Noodles 3 mm wide, within 0.2 mm, are sheared between two parallel rollers 20 mm apart. You design the front one; 3,000 a year.

The rear roller carries lands 21 mm across and 2.85 mm wide at 6 mm pitch, centred from −73.5 to 76.5 mm from the machine's middle. Yours must work between them. Sheets are up to 155 mm wide and 3 mm thick. Comb fingers, 2.8 mm wide, lie in the grooves on a 12 mm core.

- Bushes: 10 mm bore, flange faces at ±80.4, outer ends at ±90.4. Locate the roller at the right bush only.
- Right of that bush sit two gears, together 22.5 mm long, with a flat in the bore 4 mm from the axis, then a 10 mm DIN 471 circlip.

The hand can put 4.75 N m into the outer gear, whose teeth are centred 17 mm beyond the bush and push sideways with 280 N. Food contact, dry cleaning.

Shearing edges that touch food call for hardened stainless 420, turned, grooved and ground.

The 26 lands match the opposite ones, 21 mm across and 2.85 mm wide, but are shifted by half a pitch, from −76.5 to 73.5 mm. The grooves are 3.15 mm wide, so the edges clear by 0.15 mm a side and strands come out 2.85 or 3.15 mm wide. The 12 mm core leaves 3.5 mm between groove floor and opposite land, enough for a 3 mm sheet.

The right shoulder stands 0.05 mm from its bush and the left one 0.5 mm, so only the right end locates the roller and growth or tolerance goes to the left.

Journals are 9.96 mm. The right one has a flat for both gears and a circlip groove after them, and ends at 115 mm. At the bush's outer end the gear's push gives 280 N × 17 mm = 4.8 N m, about 60 MPa in the flatted section.

CAD program (FreeCAD, mm):

```python
"""Front cutter."""

import FreeCAD as App
import Part
from FreeCAD import Vector

FRAME_X = 82
CHAMFER = 0.5
CLIP_T = 1
CLIP_SLOT = 1.1
JOURNAL_GROOVE = 9.6
CUTTER_D, CUTTER_CORE, JOURNAL_D, JOURNAL_PLAY, JOURNAL_FLAT = 21, 12, 10, 0.04, 4  # the grooves take a sheet up to 3.5 thick
GROOVES, GROOVE_W, GROOVE_PITCH = 26, 3.15, 6
CUTTER_X = GROOVES * GROOVE_PITCH / 2
CHEEK_X = FRAME_X - 0.6
BUSH_L = 10
FLANGE_T = 1
BUSH_X, CUTTER_FLOAT, FREE_END = CHEEK_X - FLANGE_T, 0.05, 0.5  # each roller is located on its right bush, between shoulder and gear; its left end is free
SHOULDER_XS = {-1: BUSH_X - FREE_END, 1: BUSH_X - CUTTER_FLOAT}
CUTTER_GEAR_X = BUSH_X + BUSH_L + CUTTER_FLOAT
CUTTER_GEAR_W = 7
INPUT_HUB_L = 4.5
INPUT_W = 11
INPUT_X, FLAT_X = CUTTER_GEAR_X + CUTTER_GEAR_W, CUTTER_GEAR_X - 0.5
FRONT_CLIP_X = INPUT_X + INPUT_HUB_L + INPUT_W
CUTTER_TAIL = 2.3

GROOVE_XS = [(k + 0.25) * GROOVE_PITCH - CUTTER_X for k in range(GROOVES)]  # mirrored, each land lies in the middle of a groove


def ring(bore, d, length, z):
    outer = Part.makeCylinder(d / 2, length, Vector(0, 0, z))
    return outer.cut(Part.makeCylinder(bore / 2, length, Vector(0, 0, z)))


way = -1
clip = FRONT_CLIP_X

end, journal = clip + CUTTER_TAIL, (JOURNAL_D - JOURNAL_PLAY) / 2
roller = Part.makeCylinder(journal, BUSH_X + BUSH_L + end, Vector(0, 0, -BUSH_X - BUSH_L))
rims = [e for e in roller.Edges if isinstance(e.Curve, Part.Circle)]
roller = roller.makeChamfer(CHAMFER, rims)
core = Part.makeCylinder(CUTTER_CORE / 2, sum(SHOULDER_XS.values()), Vector(0, 0, -SHOULDER_XS[-1]))

land_w = GROOVE_PITCH - GROOVE_W
lands = [
    Part.makeCylinder(CUTTER_D / 2, land_w, Vector(0, 0, way * (x + GROOVE_PITCH / 2) - land_w / 2))
    for x in GROOVE_XS
]
roller = roller.multiFuse([core] + lands).removeSplitter()

roller = roller.cut(ring(JOURNAL_GROOVE, CUTTER_D, CLIP_SLOT, clip + CLIP_T - CLIP_SLOT))

flat_x = JOURNAL_FLAT - JOURNAL_PLAY
flat = Part.makeBox(JOURNAL_D - flat_x, 2 * JOURNAL_D, end, Vector(flat_x, -JOURNAL_D, FLAT_X))
roller = roller.cut(flat)

result = roller.removeSplitter()
Part.show(result)
```
